The jack's lifting arm is turned by two links that pull on pins below its shaft. Each pin sits in the arm's outer cheek and needs a second support on the link's inner side. Design that support.

Datum is the shaft's axis, with the line to the saddle pin as 0°. The pin lies 90 mm out at -111°. It is 30 mm thick here and 28 mm in the cheek. The arm's 50 mm tube surrounds the shaft, and a top plate leaves the tube's top at 3.5° downward. A 15 mm spacer, welded to the cheek, offers its inner face; it ends 78 mm forward and 29 mm below the axis.

The link's mid-plane is 6 mm outside that face, the cheek's 13 mm further. Inward, the reservoir leaves 7.5 mm. With the arm down, a flat casting stands 36 mm behind the pin's axis. Each link pulls 93 kN. 4,000 a year.

I make it from 6 mm S355 plate, laser cut and welded to spacer, tube and top plate. Its mid-plane is then 9 mm from the link's, against 13 mm for the cheek, so it takes 13/22 of 93 kN, or 55 kN. On a 30 mm pin that is 305 MPa of bearing. With 5 mm it would be about 375 MPa, over the steel's yield. 6 mm also leaves 1.5 mm to the reservoir.

The eye has a radius of 34 mm. That gives 19 mm of metal on each side of the hole, 240 MPa in tension, and still passes the casting behind with 2 mm to spare.

The front edge stops 7 mm short of the spacer's, which leaves a land for the weld. A notch 50.3 mm across fits round the tube.

The hole is reamed in line with the cheek's after welding, before the tube joins both sides of the arm.

The part in OpenSCAD (millimetres):

```openscad
// Inner ear.

$fn = 96;

ROOT_R = 25;
ARM_TOP_TILT = 3.5;
EAR_L = 90;
EAR_ANGLE = -111;
EAR_R = 30;
INNER_EAR_R = 34;
EAR_T = 6;
SPACER_L = 78;
SPACER_TOE = -29;
TUBE_D = 2 * ROOT_R;
HORN = 17;
TRUNNION_D = 30;

function polar(length, angle) = length * [cos(angle), sin(angle)];
function heading(v) = atan2(v.y, v.x);

EAR = polar(EAR_L, EAR_ANGLE);
EAR_BACK = EAR_ANGLE - 90 - asin((EAR_R - ROOT_R) / EAR_L);

function top_edge(length) = polar(ROOT_R, 90 - ARM_TOP_TILT) + polar(length, -ARM_TOP_TILT);
function back_edge(length) = polar(ROOT_R, EAR_BACK) + polar(length, EAR_BACK + 90);

toe = [SPACER_L - 7, SPACER_TOE - 18];  // leaves a land on the spacer for the weld
front = heading(toe - EAR) - acos(INNER_EAR_R / norm(toe - EAR));

top_end = top_edge(toe.x);
back_horn = back_edge(HORN);
top_horn = top_edge(HORN);

ear_steps = ceil($fn * (front - EAR_BACK) / 360);
ear_arc = [
    for (i = [0 : ear_steps])
        EAR + polar(INNER_EAR_R, front + (EAR_BACK - front) * i / ear_steps)
];

module holes() {
    circle(d = TUBE_D + 0.3);
    translate(EAR) circle(d = TRUNNION_D);
}

// between its top edge and its back edge the plate is notched for the tube
module plate() {
    polygon(concat([top_end, toe], ear_arc, [back_horn, [0, 0], top_horn]));
}

linear_extrude(height = EAR_T, center = true)
    difference() {
        plate();
        holes();
    }
```
